Samples travel in a white box under a drone, and this lid closes its square mouth, 88 mm outside with 5 mm corners and 1.5 mm walls. In the middle of the box's top and bottom, a lug 8 mm wide stands 1 mm proud; its crest is 13 mm behind the mouth and its back slopes at 45°. The lid should pull off in a gloved hand at about 20 N, hold a foam plug that reaches 4.5 mm ahead of the mouth, and stand no more than 4 mm above or below the box, which slides past other parts; sun, wiping and dry air are to be expected, and 3,000 are made a year.

The lid must look clean after months of sun and still snap shut. White ASA resists sunlight and bends enough for moulded snaps, so there is no hinge or latch to lose.

It is a tray 6 mm deep with 1.5 mm walls, which leaves the 4.5 mm for the foam.

Two loops, 18.6 mm wide and 1.6 mm thick, reach back over the lugs. Each has two side arms and a crossbar that drops behind the crest. To pass, the bar rises 1 mm on arms about 14 mm long: 1.5 x 1.6 x 1 / 14² = 1.2% strain. The lugs' sloping backs turn a straight pull into that lift. About 20 N is an estimate, to be tested.

A sharp inside corner between arm and rim would about double the strain there, to some 2.4%, and ASA bent so far at every opening will crack. So the lid's rim is set back 0.9 mm under each arm, with a 0.8 mm radius in the corner, which then clears the box's edge. That radius is half the arm's thickness and adds only about a sixth to the strain: 1.4%, under half of what makes ASA yield. The foam behind closes the gaps.

The loops stand only 1.6 mm proud. Two slides in the mould form their windows.

The part in CadQuery (millimetres):

```python
"""Box lid. Two loops spring over lugs on the box, whose backs slope at 45 degrees: a pull of about 20 N opens them.

The origin lies on the box's axis, 38 mm behind its mouth; the lid faces -y, and z points up.
"""

import cadquery as cq

DRAFT = 0.7
WALL = 1.5
BOX_SIZE = 88
BOX_CORNER = 5
BOX_MOUTH = -38
LID_FACE = -44
SNAP_Y = -24
SNAP_END = -20.5
SNAP_HALF = 9.3
SNAP_T = 1.6
SNAP_LUG = 4
ROOT_R = 0.8  # under the snaps' arms, where they are stretched
ROOT_BACK = 0.9  # the rim stands back so far there, and the radius clears the box's edge


def above_and_below(feature):
    return feature.union(feature.rotate((0, 0, 0), (0, 1, 0), 180))


def lid_form(grow=0):
    size = BOX_SIZE + 2 * grow
    profile = cq.Sketch().rect(size, size).vertices().fillet(BOX_CORNER + grow)
    return (
        cq.Workplane("XZ", origin=(0, BOX_MOUTH, 0))
        .placeSketch(profile)
        .extrude(BOX_MOUTH - LID_FACE + grow, taper=DRAFT)
        .faces("<Y")
        .edges()
        .fillet(2 + grow)
    )


def at_each_arm(x0, x1, z0, z1, y, length, draft=DRAFT):
    """Four blocks, left and right, above and below, that narrow towards the lid's face."""
    return (
        cq.Workplane("XZ", origin=(0, y, 0))
        .rarray(x0 + x1, z0 + z1, 2, 2)
        .rect(x1 - x0, z1 - z0)
        .extrude(length, taper=draft)
    )


def snap_window():
    return (
        cq.Workplane("ZX", origin=(0, BOX_MOUTH, 0))
        .center(top + SNAP_T / 2 + 0.1, 0)
        .rect(SNAP_T + 1, 2 * SNAP_LUG + 1)
        .extrude(SNAP_Y - 0.1 - BOX_MOUTH, taper=DRAFT)
    )


def root_gap():
    """The room under the arms' roots, with the radius in its corner."""
    back = BOX_MOUTH - ROOT_BACK
    return (
        cq.Workplane("YZ", origin=(-10, 0, 0))
        .moveTo(back, top - 2)
        .lineTo(back, top - ROOT_R)
        .tangentArcPoint((back + ROOT_R, top), relative=False)
        .lineTo(BOX_MOUTH + 1, top)
        .lineTo(BOX_MOUTH + 1, top - 2)
        .close()
        .extrude(20)
    )


top = BOX_SIZE / 2

# the rim is set back a little wider than the arm, whose root then stands free of it
rim_gaps = at_each_arm(SNAP_LUG + 0.2, SNAP_HALF + 0.3, top - 2, top + 1, BOX_MOUTH + 1, 1 + ROOT_BACK)
roots = at_each_arm(SNAP_LUG + 0.5, SNAP_HALF, top - 1, top + SNAP_T, BOX_MOUTH, 3.6, 8).cut(
    above_and_below(root_gap())
)

snap = (
    cq.Workplane("ZX", origin=(0, BOX_MOUTH, 0))
    .center(top + SNAP_T / 2, 0)
    .rect(SNAP_T, 2 * SNAP_HALF)
    .extrude(SNAP_END - BOX_MOUTH, taper=0.55)
    .cut(snap_window())
)

result = (
    lid_form()
    .cut(lid_form(-WALL))
    .cut(rim_gaps)
    .union(roots)
    .union(above_and_below(snap))
)
```
